This part carries two rotor blades and rocks on a turning hub, 11 degrees each way. Heights are from the blades' mid-plane. The hub is 25 mm in diameter and passes through the middle. Two shoulder screws in it, 4 mm in diameter, form the hinge 1.75 mm below the plane, at 45 degrees to the blades; their heads' inner faces stand 36 mm apart, and bushes 5.5 mm outside and 4 mm long run on them. A rubber ring, 34 mm across with its top 8.6 mm below the plane, must end the travel. Blade roots are 14 mm wide and 5 mm thick, each on an M3 bolt 28 mm from the axis, with a strap across their tops. Each blade pulls outward with 300 N at 2,700 rpm. The yearly number is 80.

A ring round the hub passes the blades' pull from side to side. The bore is 28 mm: at 11 degrees its edge still clears the hub by 0.5 mm. The ring is 7.5 mm high, which leaves 1 mm above and below the bush seats.

Across the hinge it measures 33 mm, so its lower edge meets the rubber at 11 degrees. Along the hinge it is 35.8 mm over two flat pads, which leaves 0.2 mm of end play between the screws' heads.

Each blade root lies on a 3 mm lug. The ring's top stays 0.5 mm below the roots' tops, so the strap squeezes the roots alone.

I chose 7075-T6 because the pull bends the ring; I estimate about 85 MPa, still to be tested. It is milled from both faces, and the bush seats are reamed in line.

The model, in CadQuery:

```python
"""Rotor head."""

import cadquery as cq

LEAD_IN = 0.3
TEETER_D = 4
TEETER_L = 6
TEETER_PLAY = 0.1
DELTA_3 = 45  # the hinge is skewed, so that a rising blade sheds pitch and the rotor flaps less
TEETER_SEAT_R = 12
TEETER_BUSH = (5.5, TEETER_D, 4)
HEAD_D, HEAD_OVAL, HEAD_BORE, HEAD_FILLET = 33, 4, 28, 3.5
HEAD_PAD_R = TEETER_SEAT_R + TEETER_L - TEETER_PLAY
HEAD_BOTTOM, HEAD_TOP = -5.5, 2  # from the blades' plane
HEAD_H = HEAD_TOP - HEAD_BOTTOM
TEETER_Z = (HEAD_BOTTOM + HEAD_TOP) / 2
BOLT_R, BOLT_HOLE_D, ROOT_W, ROOT_T, SHOULDER_R = 28, 3.1, 14, 5, 20

TEETER_WAY = 90 - DELTA_3  # the hinge's axis, in the head

base = cq.Workplane("XY", origin=(0, 0, HEAD_BOTTOM))
pads = base.rect(2 * HEAD_PAD_R, 2 * HEAD_D).extrude(HEAD_H)
arms = base.slot2D(2 * BOLT_R + ROOT_W, ROOT_W).extrude(HEAD_H)

part = (
    base.slot2D(HEAD_OVAL + HEAD_D, HEAD_D)
    .extrude(HEAD_H)
    .intersect(pads)
    .rotate((0, 0, 0), (0, 0, 1), TEETER_WAY)
    .union(arms)
)
part = (
    part.edges("|Z")
    .filter(lambda e: abs(e.Center().x) < SHOULDER_R and abs(abs(e.Center().y) - ROOT_W / 2) < 0.01)
    .fillet(HEAD_FILLET)
)

part = part.faces(">Z").workplane(origin=(0, 0, 0)).hole(HEAD_BORE)
part = part.edges(cq.selectors.NearestToPointSelector((0, 0, HEAD_BOTTOM))).chamfer(LEAD_IN)
part = (
    part.faces(">Z")
    .workplane(origin=(0, 0, 0))
    .pushPoints([(-BOLT_R, 0), (BOLT_R, 0)])
    .hole(BOLT_HOLE_D)
)

shoulders = (
    cq.Workplane("XY", origin=(0, 0, -ROOT_T / 2))
    .rarray(2 * BOLT_R + SHOULDER_R, 1, 2, 1)
    .rect(2 * BOLT_R - SHOULDER_R, HEAD_D)
    .extrude(HEAD_TOP + ROOT_T / 2)
)
teeter_bore = (
    cq.Workplane("YZ", origin=(0, 0, TEETER_Z))
    .circle(TEETER_BUSH[0] / 2)
    .extrude(HEAD_D, both=True)
    .rotate((0, 0, 0), (0, 0, 1), TEETER_WAY)
)

result = part.cut(shoulders).cut(teeter_bore)
```
